- Brakes one main wheel of an 885 kg aircraft, out in rain and salt air.
- Heat: a stop from 30 m/s leaves 200 kJ in each of the two discs. Braking torque is 200 N m.
- Wheel hub: a flat end face, 94 mm outside and 62 mm inside, with four tapped M6 holes on a 78 mm circle. Greased bearings sit right behind it.
- A fixed axle, 40 mm thick, passes through the middle.
- Caliper: bought, for a disc 200 mm across and up to 6.5 mm thick. Its body starts 70 mm from the axle's centre.
- Twelve a year.

Heat decides the thickness. At 6.35 mm, about the most that the caliper takes, the disc weighs 1.26 kg. In the seconds of a stop little heat gets past the vents, so the rim outside them, 0.85 kg, takes nearly all of it and warms by 200,000 / (0.85 x 460) = 510 K. Aluminium would go soft, and plain steel would rust between flights. Stainless 420, hardened and then tempered just above 600 C, stays hard and stands the salt air much better.

That heat mustn't rush into the bearings. Twelve 18 mm holes on a 116 mm circle leave only 12 mm bridges between rim and hub. They start 2 mm outside the hub's face and end at 67 mm radius, short of the caliper. They about halve the flow and don't stop it: in the minutes after a stop much of the heat soaks into the hub. Even all 200 kJ, shared with the 3.4 kg of aluminium in hub and wheel, comes to only 200,000 / (1.26 x 460 + 3.4 x 900) = 55 K, which the grease stands.

The bridges still carry the torque easily: 3.4 kN over twelve of them is about 4 MPa. The hot rim pulls them far harder. It grows about 0.3 mm away from the cool hub, which puts some 500 MPa into the bridges and 700 MPa round the bore. Annealed 420 yields at 345 MPa; hardened and tempered as above, it yields near 800 MPa. That margin is thin, and the edges of the four screw holes have none: the pull there, some 540 MPa, rises nearly threefold to about 1,500 MPa. They yield a little at each full stop and can crack in time. So after every full stop check the disc for warping and for cracks at its holes, and replace it if it shows either.

The 58 mm bore clears the axle by 9 mm all round. Four 6.6 mm holes take the hub's screws.

A flat disc with round holes is a plain laser job, and a dozen a year would never pay for a casting. The blank is cut from slightly thicker plate, hardened and tempered, then ground on both faces to 6.35 mm, so that it runs true in the caliper.

The part in OpenSCAD (millimetres):

```openscad
// Brake disc. The ring of vents slows the rim's heat on its way to the hub.

$fn = 96;

CLEAR_M6 = 6.6;  // clearance hole
THICK = 6.35;
DISC_CIRCLE = 78;
DISC_BOLTS = 4;
DISC_D = 200;
DISC_THICK = THICK;
DISC_BORE = 58;
DISC_VENTS = [116, 12, 18];  // circle, count, diameter

module on_circle(diameter, count, first = 0) {
    for (k = [0 : count - 1])
        rotate(first + 360 * k / count)
            translate([diameter / 2, 0])
                children();
}

linear_extrude(height = DISC_THICK, center = true)
    difference() {
        circle(d = DISC_D, $fn = 256);
        circle(d = DISC_BORE);
        on_circle(DISC_CIRCLE, DISC_BOLTS, 45) circle(d = CLEAR_M6);
        on_circle(DISC_VENTS[0], DISC_VENTS[1]) circle(d = DISC_VENTS[2]);
    }
```
